- Four in each robot wrist, 4,000 a year, working in equal pairs at 1:1.
- Datum: outer face of the shaft's ball bearing, whose inner ring is 18 mm across at its land. On one of the four shafts a 21.8 mm shoulder takes the bearing's place.
- Screw heads round the shaft stand up to 3 mm out, and come within 21 mm of its axis. The pulley must turn clear of them.
- Shaft: 12 mm, ending 18.5 mm out, with an M5 thread in its end. Key 4 wide, 14 long, centred 9 mm out, 1.5 proud.
- A flat ring, 51 mm across and 1.5 thick, is screwed against the pulley's outer end, 19 mm out. It guides one edge of the belt and must clamp the pulley.
- Belt: 5 mm pitch, round teeth, 12 wide, its back 1.2 mm outside the pitch line. It runs down a channel 56 mm wide and needs 2 mm free on each side.
- Pull to 227 N at up to 4,100 rpm, dry, behind a sealed cover.

The channel limits the diameter. Thirty teeth give a 47.7 mm pitch circle and 50.1 mm over the belt, so 3 mm stay free on each side. Thirty-six would need 59.7 mm and not fit.

I turn the pulley from C45, mill the grooves and broach the keyway. The cutter that mills a groove also rounds the tooth tips beside it to 0.4 mm, because a plain slot would leave them sharp and they would cut the belt. About 1 mm of land stays on each tooth. The toothed face is 13.5 mm wide for the 12 mm belt. One rim, 51 mm across, is turned on at the bearing side. It starts 4 mm out, 1 mm clear of the screw heads. The other end stays open, so the belt slips on before the flat ring goes in place.

An 18 mm nose bears on the bearing's inner ring alone. The pulley is 19 mm long and stands 0.5 mm past the shaft's end, so the end screw clamps it and not the shaft. The belt's 5.4 N m puts 900 N on the key, about 60 MPa.

CAD program (CadQuery, mm):

```python
"""Wrist pulley."""

import math
import cadquery as cq

LEAD_IN = 0.4
KEY_WIDTH, KEY_WAY = 4, 1.8  # DIN 6885 A
BELT_PITCH = 5
BELT_LAND = 0.57
GROOVE_W, GROOVE_DEPTH, PULLEY_FACE, RIM_T = 3.1, 2.0, 13.5, 1.5
TIP_R = 0.4  # on the tips of the teeth, which would cut the belt if they were sharp
WRIST_TEETH, WRIST_RIM_D, WRIST_PULLEY_L = 30, 51, 19
HUB_D, NOSE_D, BORE = 24, 18, 12


def pulley_d(teeth):
    """Over the teeth."""
    return round(teeth * BELT_PITCH / math.pi - 2 * BELT_LAND, 2)


def groove(r, z):
    """One groove, outward along x from the axis of a pulley with the radius r; it rounds the tips on both its sides."""
    half, wide = GROOVE_W / 2, GROOVE_W / 2 + TIP_R
    mouth = math.sqrt(r ** 2 - wide ** 2) + 0.005  # the tips' arcs run out just past the teeth
    neck = mouth - TIP_R
    mid = TIP_R * math.sqrt(0.5)
    return (
        cq.Workplane("XY", origin=(0, 0, z))
        .moveTo(mouth, -wide)
        .threePointArc((neck + mid, -wide + mid), (neck, -half))
        .threePointArc((r - GROOVE_DEPTH, 0), (neck, half))
        .threePointArc((neck + mid, wide - mid), (mouth, wide))
        .lineTo(r + 4, wide)
        .lineTo(r + 4, -wide)
        .close()
        .extrude(PULLEY_FACE)
    )


tooth_d = pulley_d(WRIST_TEETH)
face = WRIST_PULLEY_L - PULLEY_FACE

# From the hub's end: a nose that bears on an inner ring, the hub, one rim, the toothed face.
outside = [
    (NOSE_D, 0), (NOSE_D, 1), (HUB_D, 1), (HUB_D, face - RIM_T),
    (WRIST_RIM_D, face - RIM_T), (WRIST_RIM_D, face), (tooth_d, face), (tooth_d, WRIST_PULLEY_L),
]
# From the toothed end.
inside = [
    (BORE + 2 * LEAD_IN, WRIST_PULLEY_L), (BORE, WRIST_PULLEY_L - LEAD_IN),
    (BORE, LEAD_IN), (BORE + 2 * LEAD_IN, 0),
]

wheel = (
    cq.Workplane("XZ")
    .polyline([(d / 2, z) for d, z in outside + inside])
    .close()
    .revolve(360, (0, 0, 0), (0, 1, 0))
)

slot = groove(tooth_d / 2, face).val()
grooves = (
    cq.Workplane("XY")
    .polarArray(0, 0, 360, WRIST_TEETH)
    .eachpoint(lambda loc: slot.moved(loc))
)
keyway = cq.Workplane("XY").box(BORE / 2 + KEY_WAY, KEY_WIDTH, WRIST_PULLEY_L, centered=(False, True, False))

result = wheel.cut(grooves).cut(keyway)
```
